- One sheet of the wound core of a small brushless motor. The stack carries the alternating flux, up to 140 Hz, and the coils.
- Needed: 64,500 a year, 43 to a motor, in a stack about 15 mm high.
- Inside: a 24 mm tube with a flat 11.5 mm from the axis. The stack is bonded on it and must not turn under 0.5 N m.
- Outside: 28 rotor magnets, whose inner faces run at radius 21.8.
- Winding: 24 equal coils, one round each tooth, wound in place with 0.21 mm wire. Each builds up 0.65 mm per side, between radius 14.2 and 19.9.
- A 0.2 mm insulating coat covers the slots before winding.
- Winding temperature up to 120 °C.

At 64,500 a year a progressive die pays, and it gives every sheet the same outline. The strip is 0.35 mm electrical steel, thin enough to keep eddy losses low at 140 Hz. It comes coated with bonding varnish, so the stack needs no rivets or welds.

The outside is 43 mm, which leaves a 0.3 mm air gap to the magnets. Each of the 24 teeth has parallel sides and is 1.8 mm wide. At its root a slot measures 1.77 mm; two coats of insulation leave 1.37 mm, just enough for two coil sides of 0.65 mm.

The tooth tips spread towards the gap and hold the coils in. Between them stays an opening of 1.5 mm, or 1.1 mm once coated, through which the wire is laid.

The bore is 24.06 mm, with room for adhesive. Its flat keys the stack to the tube, but does not line up the teeth closely enough: with 0.06 mm of play there, a sheet can turn about 1° either way, or 0.4 mm at the rim, and the coils have no such room in the slots. So two bars that fit the slot openings closely must line up the sheets while the stack is baked, before it is coated and wound.

The part in build123d (millimetres):

```python
"""Stator lamination."""

from build123d import *

TEETH = 24
STATOR_D = 43
SHEET_T = 0.35
TOOTH_W, TOOTH_ROOT, TOOTH_NECK = 1.8, 13.6, 20.3  # width, and the radii between which it is parallel
SLOT_OPENING, SLOT_LIP, SLOT_R = 1.5, 20.9, 0.3
TOOTH_PITCH = 360 / TEETH
TUBE_D, TUBE_FLAT = 24, 11.5  # the flat keys the stack to the tube
CORE_PLAY = 0.06  # room for the adhesive


def slot_corners():
    """The slot that lies on +x, between two parallel teeth; it runs out past the rim."""
    flank = [Vector(r, -TOOTH_W / 2).rotate(Axis.Z, TOOTH_PITCH / 2) for r in (TOOTH_ROOT, TOOTH_NECK)]
    side = [*((p.X, p.Y) for p in flank), (SLOT_LIP, SLOT_OPENING / 2), (STATOR_D / 2 + 0.5, SLOT_OPENING / 2)]
    return [(x, -y) for x, y in side] + side[::-1]


def slot_outline():
    with BuildSketch(mode=Mode.PRIVATE) as slot:
        Polygon(*slot_corners(), align=None)
        fillet(slot.vertices(), SLOT_R)
    return slot.sketch


def lamination_outline():
    slot = slot_outline()
    with BuildSketch(mode=Mode.PRIVATE) as sheet:
        Circle((TUBE_D + CORE_PLAY) / 2)
        with Locations((0, -TUBE_FLAT - CORE_PLAY)):
            Rectangle(TUBE_D, TUBE_D, align=(Align.CENTER, Align.MAX), mode=Mode.SUBTRACT)
        bore = sheet.face()
        Circle(STATOR_D / 2)
        add(bore, mode=Mode.SUBTRACT)
        with PolarLocations(0, TEETH):
            add(slot, mode=Mode.SUBTRACT)
    return sheet.sketch


with BuildPart() as lamination:
    extrude(lamination_outline(), amount=SHEET_T)

result = lamination.part
```
